We need the front cap of a low-pressure paint spray gun. It wraps air round the paint jet and, when side air is supplied, flattens the round spray into a fan.

Positions are on the nozzle's axis, in mm, forward negative. The nozzle's tip is 2.5 mm across and ends at -27. Behind it the nozzle widens to 9 mm at -21.5 and 11.5 mm at -20.2, then has a conical seat for the cap, from 17.5 mm at -17 to 20.3 mm at -13.5. Centre air arrives inside that seat, side air outside it. A retaining ring pulls the cap back by a slip ring whose rear face is at -16.5, 30.2 mm inside and 34.1 mm outside. A wire clip behind the cap starts at -13.3. The painter turns the cap by hand to turn the fan.

Air is at 0.7 bar; all outlets together should come to about 17 mm². Paint and thinner wet the cap daily. Make 8,000 a year.

Two air supplies must leave in the right places, and the nozzle's cone already parts them. The cap seats on that cone, with a 34 mm flange under the slip ring.

Centre air leaves by a 4 mm hole round the 2.5 mm tip (7.7 mm²) and two 1 mm face holes (1.6 mm²). Side air enters two 3 mm feeds, 12.3 mm off the axis, and leaves by four 1.6 mm jets (8.0 mm²), 17.3 mm² in all. The jets point 25 degrees forward and cross the axis about 5 and 9 mm ahead of the tip, so opposed pairs press the spray flat.

The jets need something to stand in: two horns reaching to -34.4. I hot-forge them with the face in aluminium 6061, with 2 degrees of draft, since cutting them from bar would waste most of it. A forging die neither fills sharp corners nor lets go of them cleanly, so the horns have radii of 0.5 mm on their edges and 1 mm at their roots. The face slopes straight to the rim, so that the root radius runs round each horn without a break; turning the rim to 30 mm trims it on the outside. After ageing to T6, the rim, bore and seat are turned and the holes jig-drilled. The feeds leave only 0.7 mm of wall on the horns' outside, so the jig must locate well.

The model, in FreeCAD:

```python
"""Air cap."""

from math import cos, radians, sin, tan
import FreeCAD as App
import Part
from FreeCAD import Vector

POINT = 118
CONE = tan(radians(90 - POINT / 2)) / 2  # depth of a drill's point per mm of diameter
TIP = -27
SEAT_CONE = [(17.5, -17), (20.3, -13.5)]
CAP_STEP = -19.3
CAP_FLANGE = -16.5
CAP_BACK = SEAT_CONE[1][1]
CAP_FACE = [(6, TIP), (34, -18.2), (34, CAP_BACK)]  # as forged, with stock outside the rim
CAP_RIM = [(30, CAP_FLANGE), (36, CAP_FLANGE), (36, -36), (30, -36)]  # the stock to turn off
CAP_HOLES = [(17.5, CAP_BACK, -21), (4, -24, TIP - 0.5)]  # the gap round the nozzle's tip, the face holes and the jets make 17 mm2: about 265 l/min at 0.7 bar
HORN = [(9.5, -21), (22, -34.4), (27, -34.4), (29, -32), (29.9, CAP_STEP), (9.5, CAP_STEP)]
HORN_WIDTH, HORN_DRAFT, HORN_FEED_R, JET_ANGLE = 5.8, 2, 12.3, 25
HORN_EDGE, HORN_ROOT = 0.5, 1  # radii for the forging die
CAP_DRILLINGS = [(d, (side * r0, 0, z0), (side * r1, 0, z1)) for side in (1, -1) for d, r0, z0, r1, z1 in [
    (3, HORN_FEED_R, CAP_BACK, HORN_FEED_R, -31), (1, 4, TIP, 4, -22.5),  # horn feed, face hole
    *[(1.6, r, z, r + run * cos(radians(JET_ANGLE)), z + run * sin(radians(JET_ANGLE))) for r, z, run in [(9.2, -31.7, 3), (7.7, -28.5, 4.6)]]]]


def turned(outline, ring=False):
    """Revolves an outline about z: closed on the axis, or on itself as a ring."""
    corners = [Vector(d / 2, 0, z) for d, z in outline]
    if not ring:
        corners += [Vector(0, 0, z) for d, z in (outline[-1], outline[0]) if d]
    face = Part.Face(Part.makePolygon(corners + corners[:1]))
    return face.revolve(Vector(0, 0, 0), Vector(0, 0, 1), 360)


def drill(d, start, end):
    """A pointed drill from start to end, its point beyond the end."""
    run = Vector(*end) - Vector(*start)
    tool = turned([(d, 0), (d, run.Length), (0, run.Length + d * CONE)])
    tool.Placement = App.Placement(Vector(*start), App.Rotation(Vector(0, 1, 0), Vector(), run, "ZXY"))
    return tool


def make_air_cap_forging():
    """Face and horns as forged."""
    height = 16
    tip_width = HORN_WIDTH - 2 * height * tan(radians(HORN_DRAFT))
    # Built along y, clear of the turned faces' seams
    corners = [Vector(x, -20, CAP_STEP + z) for x, z in [
        (-HORN_WIDTH / 2, 0), (HORN_WIDTH / 2, 0),
        (tip_width / 2, -height), (-tip_width / 2, -height),
    ]]
    profile = Part.Face(Part.makePolygon(corners + corners[:1]))
    horns = profile.extrude(Vector(0, 40, 0)).common(turned(HORN, ring=True))
    edges = [edge for edge in horns.Edges if edge.CenterOfMass.z < CAP_STEP - 0.01]
    horns = horns.makeFillet(HORN_EDGE, edges)
    forging = horns.fuse(turned(CAP_FACE))
    # The horns' feet are the only holes in a face
    roots = [edge for face in forging.Faces for foot in face.Wires
             if not foot.isSame(face.OuterWire) for edge in foot.Edges]
    return forging.makeFillet(HORN_ROOT, roots).rotated(Vector(0, 0, 0), Vector(0, 0, 1), 90)


# Turning the rim takes off the stock and trims the horns' roots
cap = make_air_cap_forging().cut(turned(CAP_RIM, ring=True))
for d, start, end in CAP_HOLES:
    cap = cap.cut(drill(d, (0, 0, start), (0, 0, end)))
cap = cap.cut(turned(SEAT_CONE))
for d, start, end in CAP_DRILLINGS:
    cap = cap.cut(drill(d, start, end))

result = cap
Part.show(result)
```
